Between the factory and the buyer's machine, a motor's ground shaft end must be kept from knocks and rust-making fingers, and the fitter should pull the protection off by hand. The shaft is 42 mm in diameter and stands 110 mm out of the flange's plane. A key 12 mm wide rises 3 mm above it, from 10 to 100 mm out. Round the shaft's foot, a rubber seal with a 50 mm lip lies slightly below that plane and should be covered too. There is no load beyond handling. 1,500 are needed each year.

A closed cap in HDPE, injection moulded, suits a tough part that is pulled off once. The side wall is 1.5 mm thick and follows the shaft, with a ridge over the key.

The inside is a cone with 0.55° of draft: 0.2 mm clear of the shaft at the closed end and about 1.3 mm at the mouth. A plain cone would therefore fall off. Three ribs, 1.2 mm wide, reach 0.2 mm into the shaft's radius. They rise out of the wall 54 mm from the mouth with an 8 mm lead-in, so the sleeve slides freely at first and grips only over the last stretch.

A 68 mm collar at the mouth covers the seal's lip and gives fingers an edge to pull. The closed end is dished by 0.4 mm round the central gate.

The part in OpenSCAD (millimetres):

```openscad
// Shaft sleeve.

$fn = 96;
eps = 0.01;

SHAFT_D = 42;
SHAFT_L = 110;
KEY_W = 12;
SLEEVE_WALL = 1.5;
SLEEVE_COLLAR_D = 68;
SLEEVE_DRAFT = 0.55;
SLEEVE_DISH = [7, 34, 0.4];  // the dish in its end lies between the sprue's pad and the rim
// three ribs in the sleeve: width, their lead-in (its first 4 lie within the wall), and how far each is pressed back
GRIP_W = 1.2;
GRIP_Z = [50, 62];
GRIP_TIGHT = 0.2;

// The sleeve's inside (wall 0) or outside, from its mouth at z = 0: a cone with a ridge over the key.
// below: how far the form runs on past its mouth.
module sleeve_form(wall, below = 0) {
    length = SHAFT_L + wall;
    r = SHAFT_D / 2 + 0.2 + wall;
    slope = tan(SLEEVE_DRAFT);

    // cone with a rounded end
    round_r = 0.8 + wall;
    round_x = r + round_r * slope - round_r / cos(SLEEVE_DRAFT);
    steps = 24;
    rotate_extrude()
        polygon(concat(
            [[0, -below], [r + (length + below) * slope, -below]],
            [for (i = [0 : steps])
                let (a = SLEEVE_DRAFT + (90 - SLEEVE_DRAFT) * i / steps)
                [round_x + round_r * cos(a), length - round_r + round_r * sin(a)]],
            [[0, length]]
        ));

    // ridge, with a tapered cone in each corner
    corner_r = 1.6 + wall;
    dx = (KEY_W + 3) / 2 + wall - corner_r;
    dy = 13.5 / 2 + wall - corner_r;
    translate([0, SHAFT_D / 2 - 2, -below])
        hull()
            for (x = [-dx, dx], y = [-dy, dy])
                translate([x, y, 0])
                    cylinder(h = length + below,
                             r1 = corner_r + below * slope,
                             r2 = corner_r - length * slope);
}

module dish() {
    pad = SLEEVE_DISH[0];
    rim = SLEEVE_DISH[1];
    depth = SLEEVE_DISH[2];
    end = SHAFT_L + SLEEVE_WALL;
    rotate_extrude()
        polygon([
            [pad / 2 - eps, end + eps],
            [pad / 2 + depth, end - depth],
            [rim / 2 - depth, end - depth],
            [rim / 2 + eps, end + eps]
        ]);
}

module grip_rib() {
    crest = SHAFT_D / 2 - GRIP_TIGHT;
    root = SHAFT_D / 2 + 1.2;
    rotate([90, 0, 0])
        linear_extrude(GRIP_W, center = true)
            polygon([
                [root, GRIP_Z[0]],
                [root, SHAFT_L + 0.5],
                [crest, SHAFT_L + 0.5],
                [crest, GRIP_Z[1]]
            ]);
}

union() {
    difference() {
        union() {
            sleeve_form(SLEEVE_WALL);
            cylinder(h = SLEEVE_WALL, r1 = SLEEVE_COLLAR_D / 2, r2 = SLEEVE_COLLAR_D / 2 - 0.2);
        }
        sleeve_form(0, below = eps);
        dish();
    }
    for (angle = [30, 150, 270])  // the ribs that grip the shaft
        rotate([0, 0, angle])
            grip_rib();
}
```
